Female contact for live or neutral in a car-charging socket.

- Takes a 6 mm round pin and carries 32 A without a break. At most 20 N to insert the pin.
- Crimped to a stranded 6 mm² copper wire.
- Datum: the rear face of the insulator; the contact is loaded from there.
- Cavity: 8.9 mm bore at its front end, 30.5 deep, opening slightly to the rear, with a 10.7 counterbore 2.5 deep at the datum.
- The pin arrives through a 6.7 guide hole at the cavity's front end and may be slightly off centre.
- Behind the datum: a pressed rubber seal, 1.6 thick, whose 5.3 hole must grip the contact and which also holds it in. Then a tube of 6.0 bore, from 1.6 to 15.1 behind.
- Damp outdoor air.
- 40,000 a year, two per charger.

A 32 A contact needs lasting spring pressure and enough metal, so it is turned from phosphor bronze bar, slit and silver plated.

The sleeve is 8.4 mm across and 29.5 mm long, and its front 10 mm is turned down to 7.7 mm. Two crossed slits of 0.8 mm leave four tines, 22.5 mm long. The bore is 5.7 mm, so a 6 mm pin bends each tine out by 0.15 mm. Behind the first 3 mm the bore opens to 6.2 mm, so the pin presses only near the tips, where the tines are softest. A 45° mouth, 6.4 mm wide, catches a pin that is off centre. Insertion force is to be tested.

The turned-down front gives the tines room for such a pin. The guide hole lets it stand 0.35 mm off centre. At 8.4 mm across, its 3 mm radius and a 1.35 mm wall at the tips would leave only 4.45 - 4.35 = 0.1 mm to the cavity's wall; beyond that a tine is pinched and the pin goes in hard. At 7.7 mm the wall is 1 mm, which leaves 4.45 - 4 = 0.45 mm.

At the relief the four tines together have about 21.7 mm² of metal: 32 / 21.7 = 1.5 A/mm². Where they are turned down to 7.7 mm they keep about 14 mm²: 32 / 14 = 2.3 A/mm², still low.

A collar, 10.4 x 2.5 mm, fills the counterbore. The counterbore's step holds it when the pin is pulled out, and the pressed seal when the pin is pushed in. Behind it a 5.6 mm barrel stretches the seal's hole by 0.3 mm. Its 3.6 mm bore, 9 mm deep, takes the wire and leaves a 1 mm wall to crimp.

CAD program (OpenSCAD, mm):

```openscad
// Power contact.

$fn = 96;

sleeve = 8.4;
tip = 7.7;  // leaves the tines room to follow a pin that is off centre
collar = 10.4;
barrel = 5.6;
bore = 5.7;
relief = 6.2;
core = 3.6;
slit = 0.8;
root = 7;
CONTACT_L = 29.5;
TIP_L = 10;
COLLAR_L = 2.5;
BARREL_L = 12;
CRIMP_DEPTH = 9;
MOUTH = 0.35;
BAND_L = 3;
RAMP_L = 1;
RELIEF_END = 17.5;
eps = 0.01;

module rod(d, z0, z1) {
    translate([0, 0, z0]) cylinder(d = d, h = z1 - z0);
}

// Bore with a 45 degree mouth, relieved so that the pin bends the tines at their tips only
module socket() {
    rotate_extrude()
        polygon([
            [0, root - 1],
            [bore / 2, root - 1],
            [bore / 2, CONTACT_L - RELIEF_END],
            [relief / 2, CONTACT_L - RELIEF_END],
            [relief / 2, CONTACT_L - BAND_L - RAMP_L],
            [bore / 2, CONTACT_L - BAND_L],
            [bore / 2, CONTACT_L - MOUTH],
            [bore / 2 + MOUTH + eps, CONTACT_L + eps],
            [0, CONTACT_L + eps]
        ]);
}

module slits() {
    translate([0, 0, root])
        linear_extrude(CONTACT_L - root + eps) {
            square([collar, slit], center = true);
            square([slit, collar], center = true);
        }
}

difference() {
    union() {
        rod(sleeve, 0, CONTACT_L - TIP_L);
        rod(tip, 0, CONTACT_L);
        rod(collar, 0, COLLAR_L);
        rod(barrel, -BARREL_L, COLLAR_L / 2);
    }
    socket();
    rod(core, -BARREL_L - eps, CRIMP_DEPTH - BARREL_L);
    slits();
}
```
